Under our crawler's electronics vessel runs a protective loop of tube. Design the prop between the loop's end and the frame; it also carries a rubber stop for the vessel's end. Eight a year, in sea water.

Distances count outward from the vehicle's middle, heights from the flipper axis. The loop's end is a 32 mm steel tube lying across, 359 out and 67 high. The frame's rail, painted structural steel, has its inner face at 444 and spans heights 180 to 255. The vessel is 340 mm across, with its axis 265 high and its end face at 315. The stop is 20 mm across and 16 long, with an M6 x 12 stud; it sits 70 mm beside the vessel's axis, squeezed 1 mm, and must be clear once the vessel is lifted 45. The vessel leaves by rising 60, then moving 80 outward while rising 55 more.

Loads: 8.5 kN upward from a rock under the tube; 1.4 kN endwise on the stop.

The prop joins a painted steel tube to a painted steel rail, so I cut it from 12 mm S355 plate and weld it to both. Laser cutting gives the outline and the round saddle that sits on the tube.

The rock's load acts 85 mm from the rail. The end on the rail is 50 mm high, so it sees 8,500 × 85 / (12 × 50² / 6) = 145 MPa in plain bending, well under the yield.

The nose ends at 330, which leaves 15 mm for the 16 mm stop. I set the stop's centre 136 high. The vessel's edge there is 110 high, so the whole stop bears on the end face, yet a lift of 45 clears it. From the nose the top edge slopes up to 230 at the rail, and stays under the vessel's path as it moves out.

The M6 thread goes into the plate's edge, 13.5 mm deep, with 3 mm of steel on each side.

CAD program (FreeCAD, mm):

```python
"""Strut. Props the loop's end against the lower cross rail; the buffer on its nose stops the vessel endwise, so low that a lift of 45 frees it.
x counts outward from the vehicle's middle, y up from the flipper axis, and z through the plate."""

import math
import FreeCAD as App
import Part
from FreeCAD import Vector

PITCH = {3: 0.5, 4: 0.7, 5: 0.8, 6: 1, 8: 1.25, 10: 1.5, 12: 1.75, 16: 2, 20: 2.5}
LOW_RAIL = 180
CROSS_X, CROSS_T = 452, 16
SKID_D = 32
SKID_L = 750
SKID_Z = 67
SKID_X = (SKID_L - SKID_D) / 2
STRUT_T = 12
STRUT_TOP = 230
BUFFER = (20, 16, 12)
BUFFER_Z = 136
BUFFER_SQUEEZE = 1
VESSEL = {"long": 510, "cap": 60}
WEST = Vector(-1, 0, 0)


def outline(points):
    """A flat outline from (x, y) corners."""
    corners = [Vector(x, y, 0) for x, y in points]
    return Part.Face(Part.makePolygon(corners + corners[:1]))


def bore(shape, points, d, depth, way):
    """Plain holes that enter at the points, from the side that way points to."""
    for p in points:
        shape = shape.cut(Part.makeCylinder(d / 2, depth, Vector(*p), way * -1))
    return shape


def tapped(shape, points, d, grip, way):
    """Blind tapped holes for screws that enter by grip."""
    depth = math.ceil(2 * (grip + 1.5 * PITCH[d])) / 2
    shape = bore(shape, points, d, depth, way)
    return bore(shape, points, round(d - PITCH[d] + 0.01, 1), depth + 2 * PITCH[d], way)


STRUT_NOSE = VESSEL["long"] / 2 + VESSEL["cap"] + BUFFER[1] - BUFFER_SQUEEZE

rail = CROSS_X - CROSS_T / 2
strut = outline([(SKID_X - 18, SKID_Z), (SKID_X + 14, SKID_Z), (rail, LOW_RAIL), (rail, STRUT_TOP), (STRUT_NOSE, BUFFER_Z + 12), (STRUT_NOSE, BUFFER_Z - 12)]).extrude(Vector(0, 0, STRUT_T))
strut = strut.cut(Part.makeCylinder(SKID_D / 2, STRUT_T, Vector(SKID_X, SKID_Z, 0)))
strut = strut.cut(Part.makeBox(2 * SKID_D, SKID_D, STRUT_T, Vector(SKID_X - SKID_D, SKID_Z + 10 - SKID_D, 0)))
strut = tapped(strut, [(STRUT_NOSE, BUFFER_Z, STRUT_T / 2)], 6, BUFFER[2], WEST)

result = strut
Part.show(result)
```
